Each terminal of a circuit breaker has one mouth for a comb busbar pin and one for a wire, and between them a live copper tongue, 9.6 mm wide and 1.2 mm thick, ends 3.7 mm inside the case; this part shields that end from a test finger (IP20) and keeps pin and wire each on their own side. Measured inward from the case's end face, it stands in line with the tongue in a slot 9.9 × 1.5 mm, which passes through the end wall up to 1 mm and goes on through an inner rib from 2.45 mm; the gap between wall and rib is free over a width of 11.2 mm, and the two case halves close round it from left and right. It has to stay put while wires are pushed in and pulled out, at -5 to 40 °C, and 1.6 million are needed a year.

The live end needs an insulating bar in front of it that cannot be pushed in or pulled out. The bar is 9.6 × 1.2 mm, the same section as the tongue, so a wire or pin slides from one to the other without catching on a step. It runs from 0.2 to 3.6 mm inside the end face and so stops 0.1 mm short of the copper.

Two ears hold it. They make it 10.9 mm wide in the gap between wall and rib, 0.5 mm more than the slot on each side. The end wall stops them from coming out and the rib from going in. As the case closes from the sides, they need no snap and no glue. They are 1.15 mm thick in a 1.45 mm gap.

The two outer edges have 0.3 mm chamfers, which turn a badly aimed wire to one side.

Flame-retardant polyamide insulates and is tough enough for knocks from wire ends. Injection moulding forms bar and ears in one shot.

CAD program (OpenSCAD, mm):

```openscad
// Terminal guard. The bar between a terminal's two mouths: it covers the tongue's end, and its ears lie behind the case's end wall.
// z runs inward from the case's end face, so the lower edges here are the outer ones.

$fn = 96;

GUARD_Z = [0.2, 3.6];
GUARD_EAR = 5.45;
STRIP_T = 1.2;
TONGUE_W = 9.6;
SLIDE_Z = [1.2, 2.35];
CHAMFER = 0.3;

low = GUARD_Z[0];
top = GUARD_Z[1];

// The bar, with its two long lower edges chamfered
module bar() {
    y = STRIP_T / 2;
    rotate([90, 0, 90])
        linear_extrude(height = TONGUE_W, center = true)
            polygon([
                [-y + CHAMFER, low],
                [y - CHAMFER, low],
                [y, low + CHAMFER],
                [y, top],
                [-y, top],
                [-y, low + CHAMFER]
            ]);
}

// Both ears, as one strip through the bar
module ears() {
    translate([-GUARD_EAR, -STRIP_T / 2, SLIDE_Z[0]])
        cube([2 * GUARD_EAR, STRIP_T, SLIDE_Z[1] - SLIDE_Z[0]]);
}

union() {
    bar();
    ears();
}
```
